A doll's hollow leg hangs on a flat steel bar. This piece joins the two. Heights are from the ledge inside the leg on which it rests.

- The bar is 8 mm wide fore and aft and 3 mm thick. It comes down from above and ends at 8 mm. It has two 2 mm cross holes, at 12 and 21 mm.
- The joint to the bar is made in the open; the leg is then pushed up over this piece and fixed.
- The leg grips it with two bands of 28 mm bore, at 0 to 3 mm and 22 to 25 mm. In their front half both have a flat on the outer side, 12 mm from the axis, which sets the foot's direction; behind, they are round.
- The ledge has a 24 mm opening. Nothing may stand above 27 mm.
- Loads: 10 N upward; 10 N sideways on the sole, 116 mm below the ledge.
- 3,000 a year.

Wood suits a piece that has to grip driven pins and take glue on all sides, and beech is hard enough for the bar's edges. It is turned from dowel to 27.7 mm, which leaves 0.15 mm all round in the leg's bands, and is 26 mm long with 0.8 mm chamfers to enter them. A milled flat at 11.85 mm sets the foot's angle, but only if the leg's flats are pressed against it while the glue sets, from the outer side and ahead of the axis. Left free, the toes can turn in by about 2.5°, as the play at the flat and in the bands adds up to 0.3 mm at the flat's edge, 7.2 mm from its middle. Outward they can go several degrees, as the bands are round behind.

A slit 3.1 mm wide takes the bar, with a chamfered mouth. Its floor at 8 mm is the bar's stop, so the cross holes line up by themselves. They are drilled 1.9 mm for 2 mm pins, which hold by being driven.

The sideways load is the hard one. About the middle of the bar's 18 mm grip it makes 10 x 133 = 1,330 N mm. The slit's walls then see up to 6 x 1,330/(8 x 18²) = 3 MPa, which beech bears across the grain.

CAD program (build123d, mm):

```python
"""Thigh plug. Heights are above the sole: the leg's ledge is at z = 116. The leg's outer side is +x, its front -y."""

from build123d import *

UP = (Align.CENTER, Align.CENTER, Align.MIN)
CUT = Mode.SUBTRACT
LEAD_IN, PLAY, GLUE, DRIVEN = 0.6, 0.3, 0.1, 0.1  # the play of moulded and cut fits and of a glued pin, and how tight a pin is driven into wood


def turned(profile):
    """Inside a BuildPart: revolves a profile of (radius, z) about z. A third number is the radius of an arc that ends at that point."""
    with BuildSketch(Plane.XZ, mode=Mode.PRIVATE) as section:
        with BuildLine():
            for a, b in zip(profile, profile[1:] + profile[:1]):
                RadiusArc(a[:2], b[:2], -b[2]) if len(b) > 2 else Line(a[:2], b[:2])
        make_face()
    revolve(section.sketch, Axis.Z)


def stepped(start, steps, edge=0.2, bore=0.0):
    """The profile of a turned piece from z = start through steps of (diameter, z of its end), with chamfered ends. Slight steps are lead-in cones."""
    profile, z = [(bore / 2, start)], start
    for k, (d, end) in enumerate(steps):
        before, after = (LEAD_IN * (0 < other - d < 0.55) for other in (steps[max(k - 1, 0)][0], steps[min(k + 1, len(steps) - 1)][0]))
        profile += [(d / 2, z + before), (d / 2, end - after)]
        z = end
    (r0, z0), (r1, z1) = profile[1], profile[-1]
    return [profile[0], (r0 - edge, z0), (r0, z0 + edge), *profile[2:-1], (r1, z1 - edge), (r1 - edge, z1), (bore / 2, z1)]


def bore(start, direction, diameter, depth):
    """Inside a BuildPart: a hole from a point along a direction."""
    with Locations(Plane(start, z_dir=direction)):
        Cylinder(diameter / 2, depth, align=UP, mode=CUT)


BAR_T = 3
BAR_FOOT = 124
THIGH_PINS = (128, 137)
THIGH_PIN = 2
PLUG_D = 28
PLUG_L = 26
PLUG_SLOT = BAR_T + GLUE
PLUG_TOP = 142
PLUG_FLAT = 12
PLUG_LEAD = 0.8
PLUG = stepped(PLUG_TOP - PLUG_L, [(PLUG_D - PLAY, PLUG_TOP)], PLUG_LEAD)
PLUG_FACE = PLUG_FLAT - PLAY / 2

with BuildPart() as plug:
    turned(PLUG)
    with Locations((0, 0, BAR_FOOT)):
        Box(PLUG_SLOT, 2 * PLUG_D, PLUG_L, align=UP, mode=CUT)
    with BuildSketch(Plane.XZ), Locations((0, PLUG_TOP)):
        RegularPolygon(PLUG_SLOT / 2 + PLUG_LEAD, 4)
    extrude(amount=PLUG_D, both=True, mode=CUT)
    split(bisect_by=Plane.YZ.offset(PLUG_FACE), keep=Keep.BOTTOM)
    for z in THIGH_PINS:
        bore((-PLUG_D, 0, z), (1, 0, 0), THIGH_PIN - DRIVEN, 2 * PLUG_D)

result = plug.part
```
